Each end of an aluminium bridge rail hangs from two steel angles bolted to its top. Inside the rail's top slot, something has to take their bolts.

The slot's mouth is 18 mm wide between lips 7 mm thick. Below the lips is a space 40 mm wide and 20 mm high, open at the rail's ends. The two M12 bolts stand on the slot's centre line, 84 mm apart, and reach 12 mm below the lips. If the load snags, they pull up with 7.2 kN together, prying included, and one may take 5 kN of it. The position along the rail is set at assembly. Indoors, 400 a year.

The aluminium lips are the weak side, so the steel should spread the pull along them. One bar for both bolts does this better than two nuts. It also can't turn while the bolts are tightened, and it keeps them at their spacing.

The bar is 38 mm wide, which slides in a 40 mm space and laps each lip by 10 mm. If 5 kN spreads over half its 130 mm length, each millimetre of lip takes about 38 N. A 7 mm lip bends at less than 55 MPa under that.

At 12 mm thick, the bar gives M12 one diameter of thread, all that the bolts reach. It is sawn from S235 bright flat, so width and thickness come finished, then tapped through at ±42 mm and zinc-plated.

The part in build123d (millimetres):

```python
"""Lug slot bar."""

from collections import namedtuple
from build123d import *

Z = Vector(0, 0, 1)
SIDES = (-1, 1)
PITCH = {3: 0.5, 4: 0.7, 5: 0.8, 6: 1, 8: 1.25, 10: 1.5, 12: 1.75, 16: 2}  # ISO 261 coarse
Bore = namedtuple("Bore", "at along d depth kind blind pitch sink")


def bores(kind, d, depth, along, places, blind=False, pitch=None, sink=0):
    """Like holes that are drilled, reamed or tapped from their mouths at places."""
    return [Bore(Vector(p), along, d, depth, kind, blind, pitch or PITCH.get(d), sink) for p in places]


SLOT_BAR_W = 38
SLOT_BAR_T = 12
LUG_BAR_L = 130
BRIDGE_LUG_BOLT = 42
LUG_BAR_HOLES = bores("tap", 12, SLOT_BAR_T, Z, [(s * BRIDGE_LUG_BOLT, 0, 0) for s in SIDES])
LOW = (Align.CENTER, Align.CENTER, Align.MIN)


def block(length, width, height, at=(0, 0, 0), mode=Mode.ADD):
    with Locations(at):
        Box(length, width, height, align=LOW, mode=mode)


def boss(d, height, at=(0, 0, 0), way=Z, mode=Mode.ADD):
    with Locations(Plane(at, z_dir=way)):
        Cylinder(d / 2, height, align=LOW, mode=mode)


def pocket(d, depth, at=(0, 0, 0), way=Z):
    boss(d, depth, at, way, Mode.SUBTRACT)


def pilot(hole):
    """Diameter and depth of the drill that starts a hole."""
    if hole.kind == "tap":
        return round(hole.d - hole.pitch, 1), hole.depth + 3 * hole.pitch
    return (round(hole.d - 0.2, 1), hole.depth + 1) if hole.kind == "ream" else (hole.d, hole.depth)


def drill(holes):
    for hole in holes:
        pocket(hole.d, hole.depth, hole.at, hole.along)
        if hole.blind:
            d, depth = pilot(hole) if hole.kind == "tap" else (hole.d, hole.depth)
            pocket(d, depth, hole.at, hole.along)
            with Locations(Plane(hole.at + hole.along * depth, z_dir=hole.along)):
                Cone(d / 2, 0, 0.3 * d, align=LOW, mode=Mode.SUBTRACT)
        if hole.sink:
            with Locations(Plane(hole.at, z_dir=hole.along)):
                Cone(hole.sink / 2, 0, hole.sink / 2, align=LOW, mode=Mode.SUBTRACT)


length = LUG_BAR_L
width = SLOT_BAR_W
thickness = SLOT_BAR_T
holes = LUG_BAR_HOLES

with BuildPart() as bar:
    block(length, width, thickness)
    drill(holes)

result = bar.part
```
